This part closes the lower end of a gripper's air cylinder and stops the piston on its way down. It rests on a 34 x 1.5 retaining ring; from that face upward, the seat is 34 mm wide for 4.7 mm and then narrows to 32.8 mm. The piston must stop 6.1 mm up, on a face that is free outside an 11.6 mm screw recess, and air arrives from the side between 4.9 and 6.9 mm up. It has to seal 7 bar with an O-ring 31 x 1.5 and come out for service by hand, though it lies 4.1 mm deep in its hole; 1,000 are made each year.

Pressure pushes it with 0.7 × 908 = 636 N, which aluminium 6061-T6 carries easily. It is a round part, turned from bar in two set-ups and anodised.

The disc is 33.9 mm across and 4.6 mm thick, so it fits between ring and shoulder with 0.1 mm to spare. A groove 2 mm wide at mid-height holds the O-ring.

A full-width stop face would cover most of the air inlet and leave the piston little area to start from. The stop is therefore an 18 mm pad, 1.5 mm high, with an open ring of space round it for the air. The pad is still wider than the screw recess and meets solid metal.

Underneath is a 12 mm dish, 2.8 mm deep, undercut to 14 mm. A hooked tool catches the undercut and pulls the plug out against its seal. The 3.3 mm left above the dish bends at roughly 23 MPa.

CAD program (FreeCAD, mm):

```python
"""Bore plug."""

import FreeCAD as App
import Part
from FreeCAD import Vector

EDGE = 0.3  # broken edges and hole mouths
PLUG_D, PLUG_T = 33.9, 4.6
PLUG_PAD_D, PLUG_PAD_H = 18, 1.5  # the piston's lower stop
PLUG_DISH_D, PLUG_DISH_DEPTH = 12, 2.8
PLUG_HOOK_D, PLUG_HOOK_W = 14, 1.3  # undercut by which the plug is hooked out
PLUG_GROOVE_D, PLUG_GROOVE_W = 31.6, 2
PLUG_H = PLUG_T + PLUG_PAD_H
PLUG = [
    (PLUG_PAD_D / 2 - EDGE, PLUG_H), (PLUG_PAD_D / 2, PLUG_H - EDGE), (PLUG_PAD_D / 2, PLUG_T),
    (PLUG_D / 2 - EDGE, PLUG_T), (PLUG_D / 2, PLUG_T - EDGE),
    (PLUG_D / 2, (PLUG_T + PLUG_GROOVE_W) / 2), (PLUG_GROOVE_D / 2, (PLUG_T + PLUG_GROOVE_W) / 2),
    (PLUG_GROOVE_D / 2, (PLUG_T - PLUG_GROOVE_W) / 2), (PLUG_D / 2, (PLUG_T - PLUG_GROOVE_W) / 2),
    (PLUG_D / 2, EDGE), (PLUG_D / 2 - EDGE, 0),
]
DISH = [
    (PLUG_DISH_D / 2 + EDGE, 0), (PLUG_DISH_D / 2, EDGE), (PLUG_DISH_D / 2, PLUG_DISH_DEPTH - PLUG_HOOK_W),
    (PLUG_HOOK_D / 2, PLUG_DISH_DEPTH - PLUG_HOOK_W), (PLUG_HOOK_D / 2, PLUG_DISH_DEPTH),
]

# Dished underneath
outline = [(0, PLUG_H)] + PLUG + DISH + [(0, PLUG_DISH_DEPTH), (0, PLUG_H)]
profile = Part.Face(Part.makePolygon([Vector(x, 0, z) for x, z in outline]))
plug = profile.revolve(Vector(0, 0, 0), Vector(0, 0, 1), 360)

result = plug
Part.show(result)
```
